A steering pinion hangs under a plate in our driverless truck, close to loose cables and to fitters' fingers. It needs a guard.

Datum is the pinion's axis and the plate's underside, with x pointing away from the big gear. The pinion is 55 mm over its teeth and lies 8 to 32 mm below the plate. Its washer and screw head reach down to 46. The big gear's axis is at x = -150, its tip radius is 127.5, and it lies 10 to 30 mm below the plate. A chassis plate stands at x = 35, with a window in it whose top edge is 42 mm below the datum. The guard sits in a slot 114 wide, centred on the axis, and must stay on when the whole drive unit is slid in above the slot and lowered into place. The plate has M5 threads at x = 5, y = ±46. Expect a hand's push and no more. 150 a year.

A hand's push needs only thin sheet, so this is 2 mm DC01, laser-cut and folded four times into a top hat. Its two brims lie against the plate and take the M5 screws in 5.5 mm holes.

Inside it is 64 wide and 50 deep. That leaves 4.5 mm beside the teeth and 4 under the screw head. The brims measure 112 over both, 1 mm inside the slot on each side.

It is 56 long, from x = -23 to x = 33. The inner end has to be open for the mesh, and its side walls stop about 3.5 mm from the big gear's tips. Under the big gear, though, a plain floor would leave it open 20 mm high, and a finger or a cable could get into the mesh from there. The outer end reaches 5.5 mm past the pinion and stops 2 mm short of the chassis plate, but that plate's window would leave it open 8 mm high, enough for a fingertip.

So the floor has a lip at each end, 60 wide and folded up to 34 mm below the plate, within the same 56 of length. That leaves 2 mm under the pinion and 4 under the big gear, and the outer lip ends 8 mm above the window's top edge. The lips take two more folds but no welded corner, as a 4 mm notch at each corner of the floor keeps the folds apart. The guard must be put on from straight below, before the drive unit goes in, as a lip can't pass the screw head from the side.

The model, in CadQuery:

```python
"""Pinion guard. Here x starts at the big gear's axis, so the pinion's axis is at x = 150; z = 0 is the plate's underside."""

import cadquery as cq

MESH_GUARD, MESH_GUARD_X, MESH_GUARD_T, MESH_GUARD_SCREWS = (56, 68, 52), 155, 2, 92  # long, wide, deep; its side walls end about 3.5 from the big gear's tips
MESH_GUARD_LIP = 34  # from the plate down to the lips' edges: 2 under the pinion, 4 under the big gear
SIDES = (-1, 1)

MESH_GUARD_BOLTS = [(MESH_GUARD_X, side * MESH_GUARD_SCREWS / 2) for side in SIDES]

(length, width, depth), thick, brim = MESH_GUARD, MESH_GUARD_T, MESH_GUARD_SCREWS / 2 + 10
bend = 2 * thick  # outer radius of the floor's folds

guard = (
    cq.Workplane("YZ", origin=(MESH_GUARD_X, 0, 0))
    .moveTo(0, -depth)
    .lineTo(width / 2 - bend, -depth)
    .tangentArcPoint((bend, bend))
    .lineTo(width / 2, -thick - bend)
    .tangentArcPoint((bend, bend))
    .lineTo(brim, -thick)
    .lineTo(brim, 0)
    .lineTo(width / 2 + bend, 0)
    .tangentArcPoint((-bend - thick, -bend - thick))
    .lineTo(width / 2 - thick, bend - depth)
    .tangentArcPoint((-thick, -thick))
    .lineTo(0, thick - depth)
    .mirrorY()
    .extrude(length / 2, both=True)
)

# makes room for the lips, and notches the corners between the folds
notches = (
    cq.Workplane("XY", origin=(MESH_GUARD_X, 0, -depth))
    .pushPoints([(side * length / 2, 0) for side in SIDES])
    .box(2 * bend, 2 * brim, 2 * bend)
)

# the floor with its lips
floor = (
    cq.Workplane("XZ", origin=(MESH_GUARD_X, 0, 0))
    .moveTo(0, -depth)
    .lineTo(length / 2 - bend, -depth)
    .tangentArcPoint((bend, bend))
    .lineTo(length / 2, -MESH_GUARD_LIP)
    .lineTo(length / 2 - thick, -MESH_GUARD_LIP)
    .lineTo(length / 2 - thick, bend - depth)
    .tangentArcPoint((-thick, -thick))
    .lineTo(0, thick - depth)
    .mirrorY()
    .extrude(width / 2 - bend, both=True)
)

holes = cq.Workplane("XY").pushPoints(MESH_GUARD_BOLTS).circle(2.75).extrude(-thick)

result = guard.cut(notches).union(floor).cut(holes)
```
